- Short upright at the nose of a welded combat robot frame, where it takes knocks and ties the upper and lower halves together.
- Heights are from the post's middle.
- Sloping 16 mm square tubes, 24° from horizontal, meet it at top and bottom. The outer faces meet at ±62.5 mm.
- Two horizontal cross tubes, 16 mm square with a 13 mm square bore, butt against its inboard side at ±54.5 mm. Each lies partly over the corner joint.
- The cross tubes are closed by welding and can breathe only through the posts at their ends.
- Load: 300 N at mid-height. Separately, a shove on the frame's top bends the post's ends with about 25 N m.
- Four a year, for dry indoor use.

A 24° slope meeting an upright turns through 66°, so both ends are sawn at 33°. The outer face comes to 125 mm and the inner one to 104 mm.

I use 16 mm square S235 tube to match the sloping tubes, with a 1.5 mm wall. A 300 N push at the middle, with pinned ends, gives 300 × 114.5 / 4 = 8.6 N m and only 24 MPa. The 25 N m from the top governs, at 69 MPa against a yield of 235.

The vents need more thought. Each cross tube needs a 3 mm hole behind it, but its centre line is very close to the mitre. A hole there would leave less than 1 mm of metal beside the weld. I move each hole 3.5 mm toward the post's middle, to ±51 mm. That leaves nearly 4 mm, and the hole still opens fully into the cross tube's bore.

The part in CadQuery (millimetres):

```python
"""End post, lying along X about its middle: the brief's heights run along X. The outer face is at -Y, the inboard side at +Z."""

import math
import cadquery as cq

LENGTH = 830
HEIGHT = 257
FLAT = 533.4  # 21 in: the top and bottom rails, over their mitres
SLOPE_ANGLE = 24
TUBE = 16
WALL = 1.5
TUBE_CORNER = 2
VENT = 3  # lets the welding gas out of the closed cross tubes into the post
VENT_INSET = 3.5  # keeps a post's vent clear of the mitre
RAIL_MITRE = SLOPE_ANGLE / 2
POST_MITRE = (90 - SLOPE_ANGLE) / 2
POST_X = (LENGTH - TUBE) / 2
RAIL_Z = (HEIGHT - TUBE) / 2
RAIL_LENGTH = FLAT - TUBE * math.tan(math.radians(RAIL_MITRE))
SLOPE_RUN = POST_X - RAIL_LENGTH / 2
POST_LENGTH = 2 * (RAIL_Z - SLOPE_RUN * math.tan(math.radians(SLOPE_ANGLE)))
END_CROSS_Z = POST_LENGTH / 2 + TUBE / 2 * math.tan(math.radians(POST_MITRE)) - TUBE / 2  # flush with the corner
POST_VENTS = (VENT_INSET - END_CROSS_Z, END_CROSS_Z - VENT_INSET)

stock = POST_LENGTH + 2 * TUBE
bore = (
    cq.Workplane("XY")
    .box(stock, TUBE - 2 * WALL, TUBE - 2 * WALL)
    .edges("|X")
    .fillet(TUBE_CORNER - WALL)
)
tube = cq.Workplane("XY").box(stock, TUBE, TUBE).edges("|X").fillet(TUBE_CORNER).cut(bore)

# the mitred outline, longer on the outer face
reach = TUBE * math.tan(math.radians(POST_MITRE))
outline = (
    cq.Workplane("XY")
    .polyline(
        [
            (-POST_LENGTH / 2 - reach, -TUBE),
            (POST_LENGTH / 2 + reach, -TUBE),
            (POST_LENGTH / 2 - reach, TUBE),
            (-POST_LENGTH / 2 + reach, TUBE),
        ]
    )
    .close()
    .extrude(TUBE, both=True)
)

vents = (
    cq.Workplane("XY", origin=(0, 0, TUBE / 2))
    .pushPoints([(x, 0) for x in POST_VENTS])
    .circle(VENT / 2)
    .extrude(-2 * WALL)
)

result = tube.intersect(outline).cut(vents)
```
